Job: cover the display of a floor unit that guitarists step on, and keep it readable. 20,000 are needed a year.

Datum: the centre of an 85 x 56 mm opening in a flat metal panel.
- The cover lies on the panel's outer face. The display's front is 2.3 mm below that face and must never be touched.
- A stray shoe presses the middle with 500 N.
- M3 tapped holes in the panel at (±47.5, ±24).
- Knobs 18 mm across stand at y = −44 (x = −45, −15, 15 and 45) and at x = 72, y = 0, so stay within y = −35 and x = 63.
- Indoors and on dry stages, 0 to 50 °C.
- No sharp edge where a hand or shoe passes.

What matters is how far the middle sinks under a shoe. I choose clear acrylic, 6 mm thick. Taken as a plate resting on the edges of the opening, it bends 0.0153 x 500 x 56² / 67,000 = 0.36 mm, well short of the display. At 3 mm it would bend eight times as far, 2.9 mm, and hit it. Strength under a heel edge is still to be tested.

The plate is 108 x 66 mm. That overlaps the opening by 11.5 mm at the ends and 5 mm along the sides, and leaves about 2 mm to the front knobs. The four screw holes are 3.6 mm or slightly wider, which gives the acrylic room to move around M3 screws.

It is injection moulded in a polished tool and gated at one end, away from the view. The sides have 0.6 degrees of draft, and the upper edge is rounded to 2 mm.

The model, in CadQuery:

```python
"""Window."""

import cadquery as cq

WINDOW = (108, 66, 6)
WINDOW_DRAFT = 0.6
WINDOW_SCREWS, WINDOW_HOLE = [(x, y) for x in (-47.5, 47.5) for y in (-24, 24)], 3.6

length, width, height = WINDOW
outline = cq.Sketch().rect(length, width).vertices().fillet(4)
hole = cq.Solid.makeCone(WINDOW_HOLE / 2 + 0.1, WINDOW_HOLE / 2, height)
holes = cq.Workplane("XY").pushPoints(WINDOW_SCREWS).eachpoint(lambda loc: hole.moved(loc))

window = (
    cq.Workplane("XY")
    .placeSketch(outline)
    .extrude(height, taper=WINDOW_DRAFT)
    .faces(">Z")
    .edges()
    .fillet(2)
    .cut(holes)
)

result = window
```
